- What it does: shuts the opening through which three drive belts are laid on inside a robot's forearm. It is opened only when a belt or motor is changed.
- Opening: two windows in a flat, machined pad, both 34 mm wide. Measured along the pad from its middle, they run from -99 to 37 mm and from 51 to 99 mm.
- Pad: 230 x 50 mm.
- Threads: M4, 11 mm deep, on the centre line at -106, 44 and 106 mm.
- Room above the pad: 20 mm, below the wire feeder's support.
- Load: none but its own weight and a hand.
- Keeps out grinding dust and spatter; the belt room is dry and holds no pressure.
- Needed: 300 a year.

Nothing loads this lid, and it only has to lie flat, so it is cut from 2 mm 5052 sheet and powder coated. Bends would add cost and take room under the feeder.

At 226 x 46 mm it covers both windows, with 6 mm of overlap along each side and 14 mm at each end, and stays inside the pad. Its corners are rounded by 12 mm.

Three 4.5 mm holes match the threads. The middle one falls on the bridge between the windows, so the longest free length between screws is 150 mm and the thin sheet stays down on the pad. Button heads add 2.2 mm, which makes 4.2 mm in all below the feeder's support.

Dust is the only thing to keep out, so the sheet lies metal to metal without a gasket that could be lost at a repair.

The model, in build123d:

```python
"""Belt hatch."""

from build123d import *

CLEAR = {3: 3.4, 4: 4.5, 5: 5.5, 6: 6.6, 8: 9, 10: 11, 16: 18}
HATCH_L = 198
HATCH_W = 34
HATCH_BRIDGE_X = 44
HATCH_BRIDGE_W = 14
HERE = Location()
CENTRE = [(0, 0)]
CUT = Mode.SUBTRACT


def up(z):
    return Pos(0, 0, z)


def pad(sketch, z0, z1, at=HERE, mode=Mode.ADD, taper=0):
    """Extrudes a sketch from z0 to z1 above a seat."""
    for face in sketch.faces():
        face = face if face.normal_at().Z * (z1 - z0) > 0 else -face
        extrude(at * up(z0) * face, abs(z1 - z0), mode=mode, taper=taper)


def rod(d, z0, z1, at=HERE, points=CENTRE, mode=Mode.ADD):
    with Locations(*[at * Pos(x, y, (z0 + z1) / 2) for x, y in points]):
        Cylinder(d / 2, abs(z1 - z0), mode=mode)


def block(w, h, z0, z1, at=HERE, r=0, mode=Mode.ADD, taper=0):
    with BuildSketch() as sketch:
        if 2 * r >= min(w, h):
            SlotOverall(max(w, h), min(w, h), rotation=90 * (h > w))
        elif r:
            RectangleRounded(w, h, r)
        else:
            Rectangle(w, h)
    pad(sketch.sketch, z0, z1, at, mode, taper)


def drill(at, points, d, depth):
    rod(d, -depth, 0, at, points, CUT)


HATCH_SCREWS = [(-(HATCH_L + HATCH_BRIDGE_W) / 2, 0), (HATCH_BRIDGE_X, 0), ((HATCH_L + HATCH_BRIDGE_W) / 2, 0)]

with BuildPart() as hatch:
    block(HATCH_L + 28, HATCH_W + 12, 0, 2, r=12)
    drill(up(2), HATCH_SCREWS, CLEAR[4], 2)

result = hatch.part
```
